We need the main body of a pluggable optical module, 50,000 a year. Datum, in mm: x back from the cage's stop, y from the middle, z up from the underside.

- Outside: 18.35 x 8.5, to x 69. Cage tabs pull 90 N at x 18.1, both sides.
- Ports: two LC, 4.69 square, y ±3.125, z 4.2, catches at x -5.8.
- Optics: Ø2.9 barrels with Ø4 flanges at x 4.4-5.4 enter from below; a retainer 11.7 wide closes them in. A rubber gasket round both barrels, 12.1 x 4.4 x 0.9, is squeezed in ahead of the flanges, at x 3.7-4.4.
- Board: x 23-65, y ±6.5, z 2.25-3.25; 40 N forward.
- Hot chips: tops z 4.15, at (44, 0) and (32.5, 3.1), with 1.5 pads. Laser package: top z 6.2, over x 9-18 and y 0.3-5.9, with the same pad.
- Cover: below z 1.5, to x 57.6; its lips rise inside the side walls to z 4.5.
- Latch: Ø1.3 pins at x -6, z 0.7. Sprung Ø1.2 studs swing 90° round them at radius 4.2 and must stay shut. Strip arms, 0.5 thick and z 1.7-6.6, slide 2.2 along y ±8.9; their ends, z 3.25-5.05, bend in to y ±8 and reach x 20.9. The shut bail's grip rests at x -4.95, z 9.45-11.25.

Thin walls, closed ports and many small seats at this volume point to a die casting. I choose zinc, because the tab pockets leave only 0.75 mm of side wall. Slides form the ports and both sides; holes are drilled, screw holes tapped, and the whole is nickel plated.

The seam lies at z 1.5, so board and optics drop in from below. Two bosses take the board's screws. Pedestals come down to z 5.3 and squeeze the 1.5 mm pads to 1.15. The roof, at z 7.35, does the same over the laser.

Each pocket ends at x 18.1 in a shoulder, split by a narrower pocket for the strip arm's end. The shoulder's outer edge slopes, so that a lifted tab rides over it.

On the nose, each stud rests on a land behind a 0.15 mm step with a 40 degree flank, which keeps the bail shut. An arc groove follows, and its end stops the bail at 90 degrees. Hooks at the rear hold the cover, so it needs only two screws in front.

The model, in CadQuery:

```python
"""Housing."""

from math import cos, radians, sin, tan
import cadquery as cq

PLAY, FIT, GAP, CLEAR = 0.05, 0.1, 0.15, 0.2  # clearances, from close to easy
WIDTH, HEIGHT, LENGTH = 18.35, 8.5, 69
SIDE = WIDTH / 2
NOSE_X, NOSE_Y, NOSE_Z = -9, 8.5, (-1.3, 8.7)
SEAM_Z, EDGE_R, NOSE_R, TAIL_R = 1.5, 0.5, 0.6, 0.8
ROOF_Z = 7.35
DRAFT = 2
INNER_R = 0.5
ROOM_X, ROOM_Y, WIDE_X, WIDE_Y = 6.2, 7, (21.3, 22.5), 7.6  # the optics room, and where it widens for the board
REAR_WALL_X, REAR_BAY_Y = (55.3, 56.3), 8.1
CHANNEL_X, CHANNEL_Z, CHANNEL_DEPTH = 21.5, (2.4, 6.8), 0.15
RAMP_LENGTH, RAMP_DEPTH = 5, 0.35  # lead-in for the host's heat sink
SHOULDER_X, POCKET_X, POCKET_Y, LEAD_OFF = 18.1, 7.8, 7.75, 0.3
LC_PITCH, LC_PORT, LC_MOUTH, LC_R, AXIS_Z = 6.25, 4.69, 4.8, 0.3, 4.2
EAR_W, EAR_H, EAR_LEAD = 4.45, 0.9, 0.3
CATCH_X, LEVER_SLOT, WINDOW_END_X, LEVER_END_X = -5.8, 3.1, -1, 1.2
PORT_END_X = CATCH_X + 8.8
PORTS = [LC_PITCH / 2, -LC_PITCH / 2]  # transmit, receive
BARREL_D = 2.9
FLANGE_X = (4.4, 5.4)
RETAINER_Y, SLOT_X, SLOT_Z = 5.85, 3.7, (2.15, 6.3)  # one slot takes the port gasket and both flanges
COVER_X, HOOK_X, HOOK_Z, HOOK_LAND = 57.6, 55, 0.8, 0.3
HEEL_X, HEEL_ANGLE = 56.6, 30  # the ramp that lifts a low module over the cage's lip
SCREW_X = 3
SCREW_Y = 7.3
SCREW_D = 1.4
SCREW_PITCH, THREAD_DEPTH, DRILL_DEPTH = 0.3, 2.9, 3.7
LIP_Z = 4.5
TRACK_Y, TRACK_GAP = 5.5, 0.2  # the rear walls stand clear of the board's tracks
BOARD_Z = 2.25
BOARD_T = 1
CARD_Y = 6.5
BOARD_TOP = BOARD_Z + BOARD_T
BOSS_X, BOSS_Y, BOSS_D, BOSS_RIB = 40.3, 4.7, 3, 2  # the board is screwed to two bosses
BOSSES = [(BOSS_X, BOSS_Y), (BOSS_X, -BOSS_Y)]
RETIMER_AT = (44, 0)
DRIVER_AT = (32.5, PORTS[0])
CHIP_H = 0.9
PAD_GAP = 1.15
PEDESTAL = 5.6
SHEET = 0.5
CORNER_R = 0.4
PIVOT_X, PIVOT_Z = -6, 0.7
PIN_HOLE_D = 1.25
PIN_HOLE_DEPTH = 3
SWING = 90
CAM_R = 4.2
STUD_END_Y = 8
CAM_W = 1.5
DETENT_H, DETENT_Z, DETENT_FLANK, LAND = 0.15, 0.5, 40, 0.8  # the step that a stud's end climbs from its land into its groove
POST_Y, POST_Z = (6, 7.6), 10.6  # the shut bail's grip bears on two posts
SLIDER_Y = 8.9
ARM_Z = (1.7, 6.6)
WEDGE_Z = (3.25, 5.05)
WEDGE_PLAY = 0.35
WEDGE_END_X = 20.9
BAR_X = (-1.7, 0.4)
GRIP_WALL = 0.65


def span(u, v, radius=0):
    """A rectangle from u[0] to u[1] and from v[0] to v[1]."""
    sketch = cq.Sketch().rect(u[1] - u[0], v[1] - v[0])
    if radius:
        sketch = sketch.vertices().fillet(radius)
    return sketch.moved(cq.Location((sum(u) / 2, sum(v) / 2, 0)))


def both(y):
    return -y, y


def block(x, y, z):
    return cq.Workplane("XY", origin=(x[0], y[0], z[0])).box(x[1] - x[0], y[1] - y[0], z[1] - z[0], centered=False)


def flared(u, v, z, radius=0):
    """A column that stands on z and widens upward by the draft."""
    height = HEIGHT / 2
    grow = height * tan(radians(DRAFT))
    top = span((u[0] - grow, u[1] + grow), (v[0] - grow, v[1] + grow), radius + grow if radius else 0)
    return (
        cq.Workplane("XY", origin=(0, 0, z))
        .placeSketch(span(u, v, radius), top.moved(cq.Location((0, 0, height))))
        .loft()
    )


def side_plane(y):
    """Workplane along the module's side: x rearward, y up, extruding toward the middle."""
    return cq.Workplane("XZ", origin=(0, y, 0))


def receptacle_seats(lift):
    """Seats for both optical barrels, lifted off their axes by so much, and the slot for their gasket and flanges."""
    return (
        cq.Workplane("YZ")
        .pushPoints([(y, AXIS_Z + lift) for y in PORTS])
        .circle(BARREL_D / 2 + PLAY)
        .extrude(ROOM_X + 1)
        .union(block((SLOT_X, FLANGE_X[1]), both(RETAINER_Y + FIT), SLOT_Z))
    )


def port_bays():
    """The two LC bays, each with a passage and lead-in for the plug's latch ears above its mouth, and a groove for its lever's root."""
    roof = AXIS_Z + LC_PORT / 2
    y = PORTS[0]
    mouth = cq.Sketch().rect(LC_MOUTH, LC_MOUTH).vertices().fillet(LC_R)
    port = cq.Sketch().rect(LC_PORT, LC_PORT).vertices().fillet(LC_R)
    bay = (
        cq.Workplane("YZ", origin=(NOSE_X, y, AXIS_Z))
        .placeSketch(mouth, port.moved(cq.Location((0, 0, PORT_END_X - NOSE_X))))
        .loft()
    )
    ears = (
        side_plane(y)
        .polyline([(NOSE_X, AXIS_Z), (CATCH_X, AXIS_Z), (CATCH_X, roof + EAR_H), (NOSE_X, roof + EAR_H + EAR_LEAD)])
        .close()
        .extrude(EAR_W / 2, both=True)
    )
    lever = (
        side_plane(y)
        .polyline([(CATCH_X, AXIS_Z), (LEVER_END_X, roof), (WINDOW_END_X, roof + EAR_H), (CATCH_X, roof + EAR_H)])
        .close()
        .extrude(LEVER_SLOT / 2, both=True)
    )
    return bay.union(ears).union(lever).mirror("XZ", union=True)


def room_outline():
    half = [(ROOM_X, ROOM_Y), (WIDE_X[0], ROOM_Y), (WIDE_X[1], WIDE_Y), (REAR_WALL_X[0], WIDE_Y)]
    points = [(x, -y) for x, y in half] + half[::-1]
    return cq.Sketch().polygon(points + points[:1]).vertices().fillet(2 * INNER_R)


def rooms():
    """Hollows for optics, board and host connector, with a heat pedestal over each hot chip and two bosses for the board."""
    hollow = (
        cq.Workplane("XY", origin=(0, 0, SEAM_Z))
        .placeSketch(room_outline(), span((REAR_WALL_X[1], LENGTH + 2), both(REAR_BAY_Y), 2 * INNER_R))
        .extrude(ROOF_Z - SEAM_Z, taper=DRAFT)
    )
    for x, y in (RETIMER_AT, DRIVER_AT):
        hollow = hollow.cut(
            flared((x - PEDESTAL / 2, x + PEDESTAL / 2), (y - PEDESTAL / 2, SIDE), BOARD_TOP + CHIP_H + PAD_GAP, 2 * INNER_R)
        )
    hollow = hollow.edges(">Z").fillet(INNER_R)
    for x, y in BOSSES:
        hollow = hollow.cut(
            cq.Workplane(
                obj=cq.Solid.makeCone(
                    BOSS_D / 2, BOSS_D / 2 + HEIGHT * tan(radians(DRAFT)), HEIGHT, cq.Vector(x, y, BOARD_TOP)
                )
            )
        )
    rib = flared((BOSS_X - BOSS_RIB / 2, BOSS_X + BOSS_RIB / 2), (BOSS_Y, SIDE), LIP_Z + INNER_R)
    hollow = hollow.cut(rib).cut(rib.mirror("XZ"))
    for y, gap in ((CARD_Y + CLEAR, FIT), (TRACK_Y, TRACK_GAP)):  # the card's way out
        hollow = hollow.union(block((REAR_WALL_X[0] - 1, COVER_X), both(y), (SEAM_Z, BOARD_TOP + gap)))
    return hollow


def stud_groove():
    """The arc that the stud's end runs in, round the pivot."""
    outer, inner = CAM_R + CAM_W / 2, CAM_R - CAM_W / 2
    end = radians(SWING) - GAP / CAM_R  # the groove's end stops the open bail
    c, s = cos(end), sin(end)
    mid_c, mid_s = cos(end / 2), sin(end / 2)
    return (
        cq.Workplane("XZ", origin=(PIVOT_X, STUD_END_Y + DETENT_H, PIVOT_Z))
        .moveTo(outer, 0)
        .threePointArc((outer * mid_c, outer * mid_s), (outer * c, outer * s))
        .threePointArc((CAM_R * c - CAM_W / 2 * s, CAM_R * s + CAM_W / 2 * c), (inner * c, inner * s))
        .threePointArc((inner * mid_c, inner * mid_s), (inner, 0))
        .threePointArc((CAM_R, -CAM_W / 2), (outer, 0))
        .close()
        .extrude(STUD_END_Y + DETENT_H - NOSE_Y)
    )


def side_cuts():
    """One side's land for the stud, arm groove and latch pocket, wedge pocket and channel, stud groove, and holes."""
    groove_y = SLIDER_Y - SHEET / 2 - PLAY
    depth = NOSE_Y - STUD_END_Y
    land = [(-LAND, -CAM_R), (-PIVOT_X, -CAM_R), (-PIVOT_X, DETENT_Z), (CAM_R - LAND, DETENT_Z), (LAND, LAND), (-LAND, LAND)]
    cuts = (  # the land is open below, where the stud comes in
        cq.Workplane("XZ", origin=(PIVOT_X, NOSE_Y, PIVOT_Z))
        .polyline(land)
        .close()
        .offset2D(depth * tan(radians(90 - DETENT_FLANK)), "intersection")
        .workplane(offset=depth)
        .polyline(land)
        .close()
        .loft(ruled=True)
        .intersect(block((NOSE_X, 0), (STUD_END_Y - 1, NOSE_Y + 1), (PIVOT_Z - 2 * CAM_R, HEIGHT)))
    )
    pocket = (
        cq.Workplane("XY", origin=(0, 0, SEAM_Z))
        .polyline([(0, groove_y), (POCKET_X, groove_y), (POCKET_X, POCKET_Y), (SHOULDER_X, POCKET_Y),
                   (SHOULDER_X, SIDE - LEAD_OFF), (SHOULDER_X + 2 * LEAD_OFF, SIDE), (0, SIDE)])
        .close()
        .extrude(ARM_Z[1] + CLEAR - SEAM_Z)
    )
    cuts = (
        cuts.union(pocket)
        .union(block((SHOULDER_X, WEDGE_END_X + CLEAR), (POCKET_Y, SIDE), (WEDGE_Z[0] - WEDGE_PLAY, WEDGE_Z[1] + WEDGE_PLAY)))
        .union(block((CHANNEL_X, LENGTH), (SIDE - CHANNEL_DEPTH, SIDE), CHANNEL_Z))
        .union(stud_groove())
        .union(cq.Workplane("XZ", origin=(PIVOT_X, NOSE_Y, PIVOT_Z)).circle(PIN_HOLE_D / 2).extrude(PIN_HOLE_DEPTH))
    )
    for at in ((SCREW_X, SCREW_Y, SEAM_Z), (BOSS_X, BOSS_Y, BOARD_TOP)):
        cuts = cuts.union(cq.Workplane("XY", origin=at).circle(SCREW_D / 2).extrude(THREAD_DEPTH))
        cuts = cuts.union(cq.Workplane("XY", origin=at).circle((SCREW_D - SCREW_PITCH) / 2).extrude(DRILL_DEPTH))
    return cuts


def side_lugs():
    """One side's stop post for the grip, and its hook, whose land keeps the cover's toe at the seam."""
    root = REAR_WALL_X[1] + GAP
    post = block((PIVOT_X + BAR_X[1] + GRIP_WALL, 0), POST_Y, (NOSE_Z[1], POST_Z)).edges(">Z").fillet(CORNER_R)
    hook = (
        side_plane(SIDE)
        .polyline([(HOOK_X, 0), (HEEL_X, 0), (HEEL_X + SEAM_Z / tan(radians(HEEL_ANGLE)), SEAM_Z), (root, SEAM_Z), (root, HOOK_Z),
                   (REAR_WALL_X[1] - HOOK_LAND, HOOK_Z), (HOOK_X, HOOK_Z - GAP)])
        .close()
        .extrude(SIDE - REAR_BAY_Y)
    )
    return post.union(hook)


section = block((0, LENGTH), both(SIDE), (SEAM_Z, HEIGHT)).edges("|X and >Z").fillet(EDGE_R)
profile = block((0, LENGTH), both(WIDTH), (SEAM_Z, HEIGHT)).edges("|Y and >X").fillet(TAIL_R)
nose = block((NOSE_X, 0), both(NOSE_Y), NOSE_Z).edges("|X or <X").fillet(NOSE_R)
ramp = (
    cq.Workplane("XZ")
    .polyline([(LENGTH - RAMP_LENGTH, HEIGHT), (LENGTH, HEIGHT - RAMP_DEPTH), (LENGTH, HEIGHT)])
    .close()
    .extrude(ROOM_Y, both=True)
)

housing = section.intersect(profile).union(nose).cut(ramp)
housing = housing.cut(rooms()).cut(port_bays()).cut(receptacle_seats(-PLAY))
for y in PORTS:  # lever slot, catch window, and the opening through which the barrel drops in
    bay = (y - LC_PORT / 2, y + LC_PORT / 2)
    housing = (
        housing.cut(block((NOSE_X, CATCH_X), (y - LEVER_SLOT / 2, y + LEVER_SLOT / 2), (AXIS_Z, NOSE_Z[1])))
        .cut(block((CATCH_X, WINDOW_END_X), bay, (AXIS_Z, NOSE_Z[1])))
        .cut(block((0, PORT_END_X), bay, (SEAM_Z, AXIS_Z)))
    )
housing = housing.cut(block((PORT_END_X, ROOM_X + 1), both(RETAINER_Y + FIT), (SEAM_Z, AXIS_Z)))

cuts = side_cuts()
lugs = side_lugs()
housing = housing.cut(cuts).cut(cuts.mirror("XZ")).union(lugs).union(lugs.mirror("XZ"))

result = housing
```
